This is the bottom of a sealed, oil-filled transformer tank, 300 a year. A core frame 206 mm wide and 972 mm long stands on its floor, where four feet on its sides reach 145 mm from the centre line. Brackets under the frame's flange reach 145 mm from the centre line at 95 mm above the frame's foot, and the coils with their supports, 390 mm wide, begin above the flange, 127 mm above the foot.

Measured from the underside of the floor, the tank's wall starts at 180 mm. The wall at the back and a fin panel at the front fit against upright faces 482 mm apart, and need an overlap there for an oil-tight joint. The panel starts at 170 mm, and its fins are 800 mm high. Eight knees of 6 mm plate, 36 mm deep and 95 mm high, are welded inside the front upright, one below each fin, to back it. Flat end plates close both ends, 1,044 mm apart. Two skids, 120 mm wide, cross underneath at 320 mm either side of the middle. The oil may reach 30 kPa above its own head, and every litre of it costs money and mass.

A plain box 482 mm wide would hold oil beside the narrow frame for nothing, so I step the section. The sump is 306 mm wide outside and 95 mm deep. Its inner walls stand 149 mm from the centre line, which leaves 4 mm beside the frame's brackets and feet. At the floor the fold's inner radius takes up those 4 mm, so the feet just lie flat. Above it the sheet runs out level to 482 mm and then up. The two steps save 2 × 88 × 95 × 1,044 mm³, about 17 litres.

One 4 mm sheet of S235 is laser cut and folded six times, with an inner radius of 4 mm. Folding leaves no seam along the bottom; only the ends and the upper laps need oil-tight welds. The uprights rise to 200 mm, so 20 mm stands inside the wall as a lap for the weld. The front upright needs its knees: half the pressure on the fins, 0.03 × 800 / 2 = 12 N per mm of length, pulls at the panel's seam, about 70 mm above the level part. Alone, the 4 mm sheet would bend at 12 × 70 / (4² / 6) = 315 MPa, and S235 yields at 235 MPa. The floor is flat across its full length, so the skids and the frame both bear on it. Its paint goes on with the welded tank.

The part in build123d (millimetres):

```python
"""Trough."""

from build123d import *

TANK_L = 1060
TANK_W = 490
WALL_T = 4
WALL_LAP = 20
SUMP_W, SUMP_H, TROUGH_H = 306, 95, 180
TANK_X, TANK_Y = TANK_L / 2, TANK_W / 2
INNER_X, INNER_Y = TANK_X - WALL_T, TANK_Y - WALL_T


def folded(points, t, plane=Plane.XY, radius=None):
    """The section of a sheet that is folded along a centre line; the inner radius is one thickness unless given."""
    radius, line = radius or t, [Vector(p) for p in points]
    ways = [(b - a).normalized() for a, b in zip(line, line[1:])]
    sides = [Vector(-w.Y, w.X) for w in ways]
    mitres = [sides[0], *((a + b) / (1 + a.dot(b)) for a, b in zip(sides, sides[1:])), sides[-1]]
    left, right = ([p + m * (s * t / 2) for p, m in zip(line, mitres)] for s in (1, -1))
    with BuildSketch(plane) as section:
        Polygon(*right, *left[::-1], align=None)
        for k in range(1, len(line) - 1):
            inner, outer = (left[k], right[k]) if ways[k - 1].cross(ways[k]).Z > 0 else (right[k], left[k])
            fillet(section.vertices().sort_by_distance(inner)[0], radius)
            fillet(section.vertices().sort_by_distance(outer)[0], radius + t)
    return section.sketch


t = WALL_T / 2
side = [(SUMP_W / 2 - t, t), (SUMP_W / 2 - t, SUMP_H + t), (INNER_Y - t, SUMP_H + t), (INNER_Y - t, TROUGH_H + WALL_LAP)]
with BuildPart() as trough:
    extrude(folded([(-y, z) for y, z in side[::-1]] + side, WALL_T, Plane.YZ), INNER_X - WALL_T, both=True)

result = trough.part
```
